Please design the main housing of the quarter-turn valve that dumps a portable air tank (10 bar) through a nozzle. We need 5,000 a year. Measure from the ball's centre.

- Ball: 50 mm, with a 32 mm bore. Downstream seat ring: 40 mm outside, 32 inside, from 17 to 20 mm.
- Upstream cap: M54 x 1.5, its shoulder at 24.5 mm, its spigot reaching in to 14 mm. The 2.5 mm next to the shoulder is plain, 54 mm across. Tightened to 150 N m.
- Nozzle: R 1 1/2 taper thread, hand tight at 10.5 mm, wrenched up to 16.3 mm deep.
- Stem, square to the flow: 13.9 mm, put in from inside. Its 17 mm thrust washer bears at 28.5 mm; O-rings sit at 33 and 38 mm.
- Lever: underside at 45 mm, head 12 mm in radius between its two stops. These arrive upstream, 2.5 mm either side of the stem's axis, with 15 N m: one flat, out to 16 mm; one from 15 mm out, hanging 10 mm down.

The shape has a side boss, a stop and a spanner end, which at 5,000 a year suits a hot forging in brass CW617N, then turned, bored and threaded. The dies part through both axes.

The nozzle's port is 17 mm deep. Its thread ends after 13.5 mm in a 48 mm relief, so the taper never bottoms. A 2 mm ledge separates that port from the seat's recess. The recess's rim flares from 40 to 44 mm, because the ball is 41.4 mm across at that depth. At the other end, a 54.5 mm counterbore 4.75 mm deep clears the cap's plain land, so the shoulders meet first.

A 17.4 mm counterbore takes the thrust washer, and a cone from 15 to 14 mm leads the O-rings in. One 5 mm rib beside the boss stops the lever both ways. Its end, loaded about 14.3 mm from the stem's axis, takes 15 / 0.0143 = 1,050 N. The spanner end is an octagon, 55 mm across flats.

The model, in CadQuery:

```python
"""Discharge body."""

from math import cos, pi, radians, tan

import cadquery as cq

BREAK = 0.5  # chamfer on turned edges
RELIEF = 1.6  # how far the thread for the cap runs past the tip of the cap's spigot, in pitches
RUN_OUT = 1.5
DRAFT = 3  # forgings

port_d = 47.8  # 1 1/2 inch pipe thread
half, sides, flats, nut, end_d, waist_d, body_d, band_d = 39, 8, 55, 13, 59, 53, 57, 60
shoulder, band, joint = 17, -10, 24.5
blend, boss_d, boss_top, lug_reach, lug_top, lug = 2, 22, 44.5, 16.5, 48, 5
lever_z = 45
port_depth, port_floor, relief_d = 13.5, 17, 48  # the thread ends in a relief down to the port's floor
bore = 32
seat_d, seat_back, recess, flare, cavity_top = 40, 20, 14, 2, 10
cap_thread_d, cap_thread_pitch, cap_thread_core, land = 54, 1.5, 52.5, 2.5
stem_d, collar_d, collar_z, collar_t, thrust_t = 14, 17, 25.5, 2, 1
lead_d, lead_angle = 15, 14
COLLAR_PLAY = 0.4
HEAD_ROOM = 1.5
LAND_PLAY = 0.5


def revolved(points):
    """Revolves an outline of (diameter, z) about z."""
    return (
        cq.Workplane("XZ")
        .polyline([(d / 2, z) for d, z in points])
        .close()
        .revolve(360, (0, 0, 0), (0, 1, 0))
    )


mouth = -joint  # the body's end, on which the cap's shoulder is tightened
nut_z, step, cone = half - nut, (body_d - waist_d) / 2, (band_d - body_d) / 2
corners = flats / cos(pi / sides) + 0.2

# The body's outside, parted through both its axes
spanner_end = (
    cq.Workplane("XY", origin=(0, 0, nut_z - step))
    .polygon(sides, flats / cos(pi / sides))
    .extrude(nut + step)
    .intersect(revolved([
        (0, nut_z - step), (waist_d - 1, nut_z - step), (corners, nut_z + step / 2),
        (corners, half - BREAK), (end_d, half), (0, half),
    ]))
)

outline = [
    (0, mouth), (band_d / 2, mouth), (band_d / 2, band - cone), (body_d / 2, band),
    (body_d / 2, shoulder - step), (waist_d / 2, shoulder + step),
    (waist_d / 2, nut_z + step), (0, nut_z + step),
]
profile = (
    cq.Sketch()
    .polygon(outline + outline[:1])
    .vertices(cq.selectors.BoxSelector((0, mouth + 1, -1), (band_d, nut_z, 1)))
    .fillet(blend)
)
boss = cq.Workplane("XZ").circle(boss_d / 2).extrude(boss_top)
forging = (
    cq.Workplane("XZ")
    .placeSketch(profile)
    .revolve(360, (0, 0, 0), (0, 1, 0))
    .union(boss)
    .edges(cq.selectors.BoxSelector((-13, -32, -13), (13, -20, 13), boundingbox=True))  # foot of the boss
    .fillet(blend)
)

# rib whose end stops the lever both ways
rib_half = (
    cq.Workplane("YZ")
    .center(-lug_top / 2, -lug_reach / 2)
    .placeSketch(cq.Sketch().rect(lug_top, lug_reach).vertices().fillet(blend))
    .extrude(lug / 2, taper=DRAFT)
)
rib = rib_half.union(rib_half.rotate((0, -lug_top / 2, 0), (0, -lug_top / 2, 1), 180))

# Cap's thread with its counterbore, the ball's room, the seat's recess and the pipe thread
cap_thread_start = mouth + land + RUN_OUT * cap_thread_pitch
cap_thread_end = RELIEF * cap_thread_pitch - recess
rim = seat_d + 2 * flare  # flares to clear the ball
waterway = revolved([
    (0, mouth),
    (cap_thread_d + LAND_PLAY, mouth), (cap_thread_d + LAND_PLAY, cap_thread_start),
    (cap_thread_d, cap_thread_start), (cap_thread_d, cap_thread_end), (cap_thread_core, cap_thread_end),
    (cap_thread_core, cavity_top), (rim + 1, recess), (rim, recess), (seat_d, recess + flare),
    (seat_d, seat_back), (bore, seat_back),
    (bore, half - port_floor), (relief_d, half - port_floor), (relief_d, half - port_depth),
    (port_d, half - port_depth), (port_d, half), (0, half),
])

# Room for the lever's head
head_room = (
    cq.Workplane("XZ", origin=(0, -boss_top, 0))
    .circle(boss_d / 2 + HEAD_ROOM)
    .extrude(lever_z)
)

# The thrust washer's seat, the lead-in from inside and the stem's bore
lead_length = (lead_d - stem_d) / 2 / tan(radians(lead_angle))
thrust_top = collar_z + collar_t + thrust_t
stem_bore = revolved([
    (0, 0), (collar_d + COLLAR_PLAY, 0), (collar_d + COLLAR_PLAY, thrust_top),
    (lead_d, thrust_top), (stem_d, thrust_top + lead_length),
    (stem_d, boss_top + 1), (0, boss_top + 1),
]).rotate((0, 0, 0), (1, 0, 0), 90)

body = forging.union(spanner_end).union(rib).cut(waterway).cut(head_room).cut(stem_bore)

result = cq.Workplane(obj=body.val().fix())
```
